This is one blade of a two-bladed drone rotor that turns clockwise, seen from above. Datum: the blade's pivot axis, at the height of the motor bell's top face.

- The pivot is a post on the bell, 3.3 mm across and 3.8 mm high, 4.8 mm from the motor's axis. A screw head 4.7 mm across and 1.1 mm high seats on the post.
- The twin blade's post is 9.6 mm away, opposite.
- The blade must turn freely on its post, so that both blades can be laid side by side for stowing.
- Speed: 6,300 rpm in hover, 8,400 at most. Lift per blade: 0.24 N and 0.43 N.
- The drone's body comes as near as 75 mm to the motor's axis; the arm lies at least 5 mm below the bell's top.
- It will strike furniture.
- Four per drone, 240,000 a year.

At 8,400 rpm the blade pulls outward with about 31 N (1.3 g at 31 mm from the motor's axis), and it must stay stiff while thin. Injection-moulded PA6 with 30% glass does both. The gate is at the hub, so the fibres lie along the span.

The hub is 6.8 mm across and 5 mm high. It has 0.15 mm of play across the post, and as much in height between the bell and the screw head, so the screw clamps the post and never the blade. The head ends just below the hub's top.

The tip is 61.5 mm from the pivot, or 66.3 mm from the motor's axis, clear of the body. The chord is widest, 17 mm, at 26 mm of span. The pitch falls from about 16 degrees near the root to 10 at the tip, where the air comes faster. The section is a cambered aerofoil, 1.3 mm thick at 17 mm of span and 0.9 mm at the tip. It thins to 0.85 mm, the least that fills, and a bevel takes the trailing edge to 0.3 mm.

The part in build123d (millimetres):

```python
"""Blade A."""

import math
from build123d import *

UP = (Align.CENTER, Align.CENTER, Align.MIN)
HUB_D = 6.8
HUB_H = 5
HUB_PLAY = 0.15
BLADE_POST = (3.3, 3.8)  # across and high, tapped through
BLADE_SCREW = dict(d=2, length=4, head=4.7, high=1.1)
BLADE = [  # span, leading and trailing y, their heights, thickness
    (1.8, -2.5, 2.5, 3.8, 2.7, 1.6), (5.5, -3.9, 4.5, 4.1, 1.9, 1.5), (11, -6, 7.4, 4.4, 0.7, 1.35),
    (17, -7, 9.4, 4.4, -0.2, 1.3), (26, -6.4, 10.7, 4.2, -0.4, 1.25), (38, -4.8, 10.7, 3.8, 0.1, 1.2),
    (49, -3.1, 9.4, 3.3, 0.8, 1.1), (57, -1.8, 7.5, 2.9, 1.3, 1), (61.5, -0.9, 5.6, 2.7, 1.6, 0.9)]
BLADE_CAMBER = 0.045
BLADE_THICKEST, BLADE_TAIL = 0.25, (0.85, 0.9, 0.3)  # share of the chord; the aerofoil thins to the least wall that fills, and then over 0.9 to its trailing edge


def camber_point(row, share):
    """y and height of a blade's middle line, at a share of the chord."""
    _, lead, trail, z0, z1, _ = row
    return lead + (trail - lead) * share, z0 + (z1 - z0) * share + 4 * BLADE_CAMBER * (trail - lead) * share * (1 - share)


def blade_wire(row, hand):
    """A cambered aerofoil: an elliptic nose, a falling thickness and a bevelled trailing edge; hand is 1 for a blade that turns clockwise."""
    x, lead, trail, _, _, thick = row
    (least, bevel, edge), steps = BLADE_TAIL, [k / 7 for k in range(-7, 8)]
    end = 1 - bevel / (trail - lead)

    def skin(share, way):
        fore, aft = share / BLADE_THICKEST, (share - BLADE_THICKEST) / (end - BLADE_THICKEST)
        across = edge if share == 1 else thick * math.sqrt(fore * (2 - fore)) if aft < 0 else thick - (thick - least) * aft ** 2
        y, z = camber_point(row, share)
        return Vector(x, hand * y, z + math.copysign(across / 2, way))

    points = [skin(end * step ** 2, step) for step in steps]
    tail = [points[-1], skin(1, 1), skin(1, -1), points[0]]
    return Wire([Edge.make_spline(points, parameters=steps), *(Edge.make_line(a, b) for a, b in zip(tail, tail[1:]))])


hand = 1

with BuildPart() as part:
    add(Solid.make_loft([blade_wire(row, hand) for row in BLADE]))
    with Locations((0, 0, HUB_PLAY / 2)):
        Cylinder(HUB_D / 2, HUB_H - HUB_PLAY / 2, align=UP)
    with Locations((0, 0, HUB_H)):
        CounterBoreHole((BLADE_POST[0] + HUB_PLAY) / 2, (BLADE_SCREW["head"] + HUB_PLAY) / 2, HUB_H - BLADE_POST[1] + HUB_PLAY / 2)

result = part.part
```
